- Seals the power lead's outlet hood to the flat pedestal of a servo motor, IP65.
- Datum: centre of the hood's foot.
- Hood: foot 18.6 x 24.6 mm with 2 mm corner radii; opening 13.4 x 13.2 mm with a 1.4 mm wall round it, through which the plug passes.
- At (±7.3, ±10.3) the hood has round feet, 3.9 mm across and 0.9 mm high. They stand on the pedestal and take the screws' force.
- The faces reach 100 to 135 °C and stay pressed together for years.
- 20,000 a year.

With the feet standing on the pedestal, the gap is always 0.9 mm, however hard the screws are turned. The gasket can therefore be moulded to a known squeeze. FKM keeps its spring at 135 °C, where NBR would harden.

The sheet is 0.9 mm thick and just fills the gap. Only a bead round the opening is higher, 1.15 mm, so it is squeezed by 0.25 mm, or 22%. A flat gasket squeezed over its whole area would push the small plastic hood up between its screws. The bead is 1.1 mm wide and lies under the hood's 1.4 mm wall, where the hood is stiffest.

The outline follows the hood's foot. The corners are cut away 4.1 mm from each edge, which clears the feet by 0.15 mm and leaves the bead whole. The bead is why the gasket is moulded and not cut from sheet.

CAD program (CadQuery, mm):

```python
"""Power gasket."""

import cadquery as cq

PEDESTAL_X = 33.5
POWER_HOOD = dict(body=(16.2, 16), flange=(18.6, 24.6), screws=(14.6, 20.6), screw=2, r=3, h=11.3, axis=6, at=(PEDESTAL_X, -7, -71), slant=0)
HOOD_WALL = 1.4
HOOD_EDGE = 2
HOOD_FOOT = 1.9
GASKET_T, GASKET_GAP, GASKET_BEAD = 1.15, 0.9, 1.1
size = POWER_HOOD

opening = [side - 2 * HOOD_WALL for side in size["body"]]
notch = [side - pitch + size["screw"] + HOOD_FOOT + 0.3 for side, pitch in zip(size["flange"], size["screws"])]

flange = cq.Workplane("XY").rect(*size["flange"]).extrude(GASKET_GAP)
bead = (
    cq.Workplane("XY")
    .rect(*[side + 2 * GASKET_BEAD for side in opening])
    .extrude(GASKET_T)
    .edges("|Z")
    .fillet(0.5 + GASKET_BEAD)
)
window = cq.Workplane("XY").rect(*opening).extrude(GASKET_T).edges("|Z").fillet(0.5)
# corners are left out for the hood's feet
notches = (
    cq.Workplane("XY")
    .rarray(*size["flange"], 2, 2)
    .rect(*notch)
    .extrude(GASKET_T)
    .edges("|Z")
    .fillet(HOOD_EDGE)
)

result = flange.union(bead).cut(window).cut(notches)
```
